Arm that carries one drive wheel and one front castor of a 70 kg indoor robot, so both stay on uneven floors. 6,000 a year. Datum: pivot axis.

- Pivot: 16 mm shoulder screw; its M12 thread, 18 long, also takes a 6 mm nut.
- Wheel axle: 53 behind, 20 below; M16 with upright flats 12 apart. Torque 12 N m.
- Castor plate: 4.76 thick, top 1.2 below. Its 9.8 mm slot runs from 81 to 30 ahead; the two join rigidly.
- Castor: stem 73 ahead; wheels sweep a 58 mm radius, up to 25 below the pivot.
- Stop: fixed pin with 20 mm rubber washers, 14 behind, 53 above. Castor end travels 8° up, 4.5° down.
- Lock: 8 mm bolt, 6 behind, 82 above. Thrown, it allows about 1° up and all downward travel.
- Side room: 11.4 mm.
- Headroom: from 15 ahead of the pivot forward, the chassis lies 19 above it.
- Worst blow: about 2 kN, level, at the castor axle, 57.5 below.

All the interfaces lie in one plane, so a flat plate does the job: 9.53 mm S355, laser-cut and tapped. It fits the 9.8 mm slot and the 11.4 mm side room, and leaves thread for the nut.

The neck above the castor decides the steel. It is 16.5 mm deep, and its middle lies 60 mm above the castor axle. The blow gives 2,000 × 0.060 = 120 N m. Over 9.53 × 16.5² / 6 = 432 mm³ that is 278 MPa, below the 355 MPa yield. A 10 mm radius eases the corner behind the neck, and from there the underside slopes down clear of the swivelling wheels.

The nose drops into the castor plate's slot and stops 0.5 mm short of its underside, so the castor seats flat. The axle hole has two flats, 12.25 mm apart, to take the torque. Two arc slots about the pivot do the rest: one 20.3 mm wide meets the rubber washers at both ends of travel, and one 8.8 mm wide takes the lock bolt.

CAD program (CadQuery, mm):

```python
"""Rocker, drawn flat: x runs to the rear and y up (the robot's y and z), and the pivot axis stands at (-98, 90)."""

import math
import cadquery as cq

WHEEL_D = 140
AXLE_Y, AXLE_Z = -45, WHEEL_D / 2
AXLE_D = 16
AXLE_FLATS = 12
CASTOR_Y = {-1: -171, 1: 176}
CASTOR_H = 84
PIVOT = (-98, 90)  # y, z
ROCK = (-8, 4.5)  # degrees: castor up, at the foot of a ramp of 10 degrees; castor down, over a step of 20
ROCKER_T = 9.53
NOSE_Z, HAUNCH_R = (CASTOR_H + 0.5, 101), 10  # the rocker's neck over the castor, and the radius under it
CASTOR_PAD = 50
PAD_SLOT_Y = -8
PIVOT_THREAD = (12, 18)
PIVOT_BLOCK_Y = PIVOT[0] + 6
STOP_PIN_AT = (-84, 143)
ROCKER_LOCK_AT, ROCKER_LOCK_PLAY = (PIVOT_BLOCK_Y, 172), 1  # y, z; degrees that a castor may still rise, for tyre wear
BUMP_D = 20
PLATE_T = 4.76
BOLT_D = 8


def outline_of(points, t):
    """A plate with a polygon's outline; a third number rounds its corner."""
    plate = cq.Workplane("XY").polyline([p[:2] for p in points]).close().extrude(t)
    for p in points:
        if len(p) == 3:
            corner = cq.selectors.NearestToPointSelector((p[0], p[1], t / 2))
            plate = plate.edges("|Z").edges(corner).fillet(p[2])
    return plate


def rocker_sweep(at, up, down, width):
    """The way of the fixed stop pin or lock bolt over the rocker, while the castor rises and falls by so many degrees."""
    angle = math.degrees(math.atan2(at[1] - PIVOT[1], at[0] - PIVOT[0]))
    start, end = angle - down, angle + up
    middle = (start + end) / 2
    inner = math.dist(at, PIVOT) - width / 2
    outer = inner + width

    def polar(r, degrees):
        return r * math.cos(math.radians(degrees)), r * math.sin(math.radians(degrees))

    return (
        cq.Workplane("XY", origin=(*PIVOT, 0))
        .moveTo(*polar(inner, start))
        .threePointArc(polar(inner, middle), polar(inner, end))
        .tangentArcPoint(polar(outer, end), relative=False)
        .threePointArc(polar(outer, middle), polar(outer, start))
        .tangentArcPoint(polar(inner, start), relative=False)
        .close()
        .extrude(ROCKER_T)
    )


def rocker_sheet():
    """Drawn in y and z: the castor under the nose, the wheel's axle behind the pivot, the slots of stop pin and lock above it."""
    cy, seat, (low, high) = CASTOR_Y[-1], CASTOR_H + PLATE_T, NOSE_Z
    heel, front, top = cy + CASTOR_PAD / 2 + 4, PIVOT[0] - 10, ROCKER_LOCK_AT[1] + 12
    nose = [(cy + 22, high, 30), (cy - 16, seat + 6, 3), (cy - 16, seat), (cy + PAD_SLOT_Y, seat), (cy + PAD_SLOT_Y, low), (heel, low, HAUNCH_R), (heel + 14, low - 14, 20)]
    body = [(AXLE_Y - 20, AXLE_Z - 20, 20), (AXLE_Y + 20, AXLE_Z - 20, 14), (AXLE_Y + 20, AXLE_Z + 14, 20), (front + 36, top, 10), (front, top, 10), (front, high, 6)]
    axle = cq.Workplane("XY", origin=(AXLE_Y, AXLE_Z, 0))
    axle_hole = axle.circle((AXLE_D + 0.3) / 2).extrude(ROCKER_T).intersect(
        axle.rect(AXLE_FLATS + 0.25, 2 * AXLE_D).extrude(ROCKER_T)
    )
    pivot_hole = cq.Workplane("XY", origin=(*PIVOT, 0)).circle(PIVOT_THREAD[0] / 2).extrude(ROCKER_T)
    return (
        outline_of(nose + body, ROCKER_T)
        .cut(rocker_sweep(STOP_PIN_AT, -ROCK[0], ROCK[1], BUMP_D + 0.3))
        .cut(rocker_sweep(ROCKER_LOCK_AT, ROCKER_LOCK_PLAY, ROCK[1], BOLT_D + 0.8))
        .cut(axle_hole)
        .cut(pivot_hole)
    )


result = rocker_sheet()
```
